We need a light driven wheel for a classroom robot, to be fitted by hand with a screwdriver.

z = 0 is the tyre's middle plane, positive outward.
- Servo output: 4.8 mm spline, 20 teeth, root 4.3 mm, from z = -3.2 to -0.2, with a pilot hole for a 2 x 6 mm tapping screw, head 3.8 x 1.66 mm. The screw must bite nearly 5 mm. Up to 147 mN m when the wheel is held.
- Servo housing: its end face is at z = -3.5 and must not rub.
- Tyre: silicone, 8 mm wide, stretched on. It wants a seat of 52 mm diameter with a raised band, 55.9 mm across and 5 mm wide, in the middle. Nothing of the wheel or its screw may stand out beyond the tyre's outer face.

Each wheel carries up to 1.7 N. It is used indoors. Volume is 40,000 a year, and the tools open straight.

Parting the mould in the middle plane lets the tyre's band form without slides: rim and spokes draft away from z = 0 by 1.5 degrees. ABS is stiff enough, and the gate sits on the band, where the tyre hides it.

Torque sets the hub. 147 mN m at 2.3 mm radius is 64 N; on 20 teeth, 0.25 mm high and about 2.1 mm in full mesh, that is some 6 MPa. The socket is 0.03 mm under size for a push fit, in a 7 mm boss that stops 0.5 mm short of the housing. The screw seats at z = 1, so 4.8 mm of it enters the output, and its head stays 1.3 mm inside the tyre's face.

Five slotted spokes thin from 4 mm at the hub to about 3 mm at the rim, and are blended into it.

The band makes the rim 4 mm thick in the middle. That lengthens cooling and may leave slight sinks in the bore.

The model, in FreeCAD:

```python
"""Wheel."""

import FreeCAD as App
import Part
from FreeCAD import Vector
from math import cos, hypot, radians, sin, sqrt, tan

PRESS = 0.03
EAR_TOP = 18.2
SPLINE_TOP = 30
SPLINE_D, SPLINE_ROOT, SPLINE_TEETH, SPLINE_LENGTH, LEAD_IN = 4.8, 4.3, 20, 3, 0.3  # micro servo spline
TYRE_WIDTH = 8
RIM_D, RIM_BORE, RIM_EDGE, RIM_RIB_D, RIM_RIB_WIDTH, RIM_RIB_EDGE, RIM_DRAFT = 52, 48, 0.5, 55.9, 5, 0.6, 1.5
HUB_D, HUB_THICK, HUB_HOLE_PITCH, HUB_HOLE, HUB_PIT_D, HUB_PIT_DEPTH = 19.2, 4, 12.7, 2.7, 2.3, 2.4
SPOKES, SPOKE_ROOT, SPOKE_TIP, SPOKE_TIP_THICK, SPOKE_SLOT, SPOKE_SLOT_SPAN = 5, 6.6, 4.6, 3, 2.2, (11, 22.2)
SPOKE_EDGE, SPOKE_BLEND = 0.3, 0.9  # radii of a spoke's edges, and of its blend into the rim
SOCKET_BOSS_D, SCREW_RECESS_D, SCREW_SEAT = 7, 4.4, 1
WHEEL_SCREW_HOLE = 2.2
TRACK = 95
WIDTH = 74
SHEET = 1.5
SERVO_X = WIDTH / 2 - SHEET - EAR_TOP
WHEEL_LEVEL = TRACK / 2 - SERVO_X
ORIGIN, X_AXIS, Z_AXIS = Vector(0, 0, 0), Vector(1, 0, 0), Vector(0, 0, 1)


def rounded(corners):
    """A face through corners (x, y) or (x, y, radius)."""
    points = [Vector(corner[0], corner[1], 0) for corner in corners]
    bends = []
    for i, corner in enumerate(corners):
        point = points[i]
        if len(corner) == 3:
            radius = corner[2]
            back = (points[i - 1] - point).normalize()
            ahead = (points[(i + 1) % len(points)] - point).normalize()
            angle = back.getAngle(ahead) / 2
            start = point + back * (radius / tan(angle))
            end = point + ahead * (radius / tan(angle))
            middle = point + (back + ahead).normalize() * (radius / sin(angle) - radius)
            bends.append((start, end, [Part.Arc(start, middle, end).toShape()]))
        else:
            bends.append((point, point, []))
    edges = []
    for bend, following in zip(bends, bends[1:] + bends[:1]):
        edges += bend[2] + [Part.LineSegment(bend[1], following[0]).toShape()]
    return Part.Face(Part.Wire(edges))


def revolved(corners):
    """A ring with the section corners (radius, z) or (radius, z, rounding)."""
    return rounded(corners).rotated(ORIGIN, X_AXIS, 90).revolve(ORIGIN, Z_AXIS, 360)


def polar(radius, angle):
    return radius * cos(radians(angle)), radius * sin(radians(angle))


def spline_outline(under=0.0):
    """The micro servo spline: 4.8 mm, 20 teeth."""
    step = 360 / SPLINE_TEETH
    tooth = ((SPLINE_ROOT, -0.4), (SPLINE_D, -0.12), (SPLINE_D, 0.12), (SPLINE_ROOT, 0.4))
    return rounded([polar((d - under) / 2, (k + part) * step) for k in range(SPLINE_TEETH) for d, part in tooth])


half, lean = TYRE_WIDTH / 2, tan(radians(RIM_DRAFT))
bore, socket_floor = RIM_BORE / 2 - half * lean, SPLINE_TOP - WHEEL_LEVEL
socket_mouth = socket_floor - SPLINE_LENGTH + 0.2


def spokes_outline(inset, z):
    """Hub and spokes, drawn in by inset, with the inner corners rounded about the full outline's corners."""
    hub = HUB_D / 2
    root = Vector(hub - 1, SPOKE_ROOT / 2, 0)
    along = (Vector(bore + 1, SPOKE_TIP / 2, 0) - root).normalize()
    normal = Vector(-along.y, along.x, 0)
    reach = root.dot(normal)
    corner = normal * reach + along * sqrt(hub ** 2 - reach ** 2)
    outward = corner * (1 / hub)
    tip_x = bore + 1 - inset
    side = [
        Vector(tip_x, (reach - inset - normal.x * tip_x) / normal.y, 0),
        corner - normal * inset,
        corner - (normal + outward).normalize() * inset,
        corner - outward * inset,
    ]
    edges = []
    for k in range(SPOKES):
        turn = App.Rotation(Z_AXIS, k * 360 / SPOKES)
        following = App.Rotation(Z_AXIS, (k + 1) * 360 / SPOKES)
        between = App.Rotation(Z_AXIS, (k + 0.5) * 360 / SPOKES)
        lift = Vector(0, 0, z)
        start = turn.multVec(Vector(side[0].x, -side[0].y, 0)) + lift
        a = [turn.multVec(p) + lift for p in side]
        b = [following.multVec(Vector(p.x, -p.y, 0)) + lift for p in side]
        middle = between.multVec(Vector(hub - inset, 0, 0)) + lift
        edges += [
            Part.LineSegment(start, a[0]).toShape(),
            Part.LineSegment(a[0], a[1]).toShape(),
            Part.Arc(a[1], a[2], a[3]).toShape(),
            Part.Arc(a[3], middle, b[3]).toShape(),
            Part.Arc(b[3], b[2], b[1]).toShape(),
            Part.LineSegment(b[1], b[0]).toShape(),
        ]
    return Part.Wire(edges)


def slot_outline(radius, z):
    """A spoke's slot, with ends of the given radius."""
    x1 = SPOKE_SLOT_SPAN[0] + SPOKE_SLOT / 2
    x2 = SPOKE_SLOT_SPAN[1] - SPOKE_SLOT / 2
    return Part.Wire([
        Part.LineSegment(Vector(x1, -radius, z), Vector(x2, -radius, z)).toShape(),
        Part.Arc(Vector(x2, -radius, z), Vector(x2 + radius, 0, z), Vector(x2, radius, z)).toShape(),
        Part.LineSegment(Vector(x2, radius, z), Vector(x1, radius, z)).toShape(),
        Part.Arc(Vector(x1, radius, z), Vector(x1 - radius, 0, z), Vector(x1, -radius, z)).toShape(),
    ])


# the inner corners start from a minute radius at mid-thickness and widen with the draft
draft = HUB_THICK / 2 * lean
spokes = Part.makeLoft([spokes_outline(0.001, 0), spokes_outline(draft, HUB_THICK / 2)], True, True)
slope_start = HUB_D / 2 + 1
spokes = spokes.cut(revolved([(slope_start, HUB_THICK / 2), (RIM_D / 2, SPOKE_TIP_THICK / 2),
                              (RIM_D / 2, half), (slope_start, half)])).removeSplitter()
# upper outline, without the tips and the bends where the spokes start to slope
outline = [
    edge for edge in spokes.Edges
    if edge.BoundBox.ZMin > SPOKE_TIP_THICK / 2
    and hypot(edge.CenterOfMass.x, edge.CenterOfMass.y) < bore
    and not all(abs(hypot(v.X, v.Y) - slope_start) < 0.01 for v in edge.Vertexes)
]
spokes = spokes.makeFillet(SPOKE_EDGE, outline)

rib = RIM_RIB_WIDTH / 2
wheel = revolved([(bore, 0), (RIM_RIB_D / 2, 0), (RIM_RIB_D / 2 - rib * lean, rib, RIM_RIB_EDGE), (RIM_D / 2, rib),
                  (RIM_D / 2 - (half - rib) * lean, half, RIM_EDGE), (RIM_BORE / 2, half, RIM_EDGE)])
wheel = wheel.fuse(spokes).removeSplitter()
wheel = wheel.makeFillet(SPOKE_BLEND, [
    edge for edge in wheel.Edges
    if 0.01 < edge.CenterOfMass.z < HUB_THICK / 2
    and abs(hypot(edge.CenterOfMass.x, edge.CenterOfMass.y) - bore) < 0.1
])
slot = Part.makeLoft([slot_outline(SPOKE_SLOT / 2, 0), slot_outline(SPOKE_SLOT / 2 + draft, HUB_THICK / 2)], True, True)
wheel = wheel.cut([slot.rotated(ORIGIN, Z_AXIS, k * 360 / SPOKES) for k in range(SPOKES)])
wheel = wheel.fuse(wheel.mirror(ORIGIN, Z_AXIS)).removeSplitter()

wheel = wheel.fuse(Part.makeCylinder(SOCKET_BOSS_D / 2, -socket_mouth, Vector(0, 0, socket_mouth))).removeSplitter()
socket = spline_outline(PRESS).translated(Vector(0, 0, socket_mouth))
wheel = wheel.cut(socket.extrude(Vector(0, 0, socket_floor - socket_mouth)))
wheel = wheel.cut(Part.makeCone(SPLINE_D / 2 + LEAD_IN / 2, SPLINE_D / 2 - 1.5 * LEAD_IN, 2 * LEAD_IN,
                                Vector(0, 0, socket_mouth)))
wheel = wheel.cut(Part.makeCylinder(WHEEL_SCREW_HOLE / 2, TYRE_WIDTH, Vector(0, 0, -half)))
wheel = wheel.cut(Part.makeCylinder(SCREW_RECESS_D / 2, half, Vector(0, 0, SCREW_SEAT)))
for side in (-1, 1):
    place = side * HUB_HOLE_PITCH / 2
    wheel = wheel.cut(Part.makeCylinder(HUB_HOLE / 2, TYRE_WIDTH, Vector(0, place, -half)))
    wheel = wheel.cut(Part.makeCylinder(HUB_PIT_D / 2, HUB_PIT_DEPTH, Vector(place, 0, -HUB_THICK / 2)))

result = wheel.removeSplitter()
Part.show(result)
```
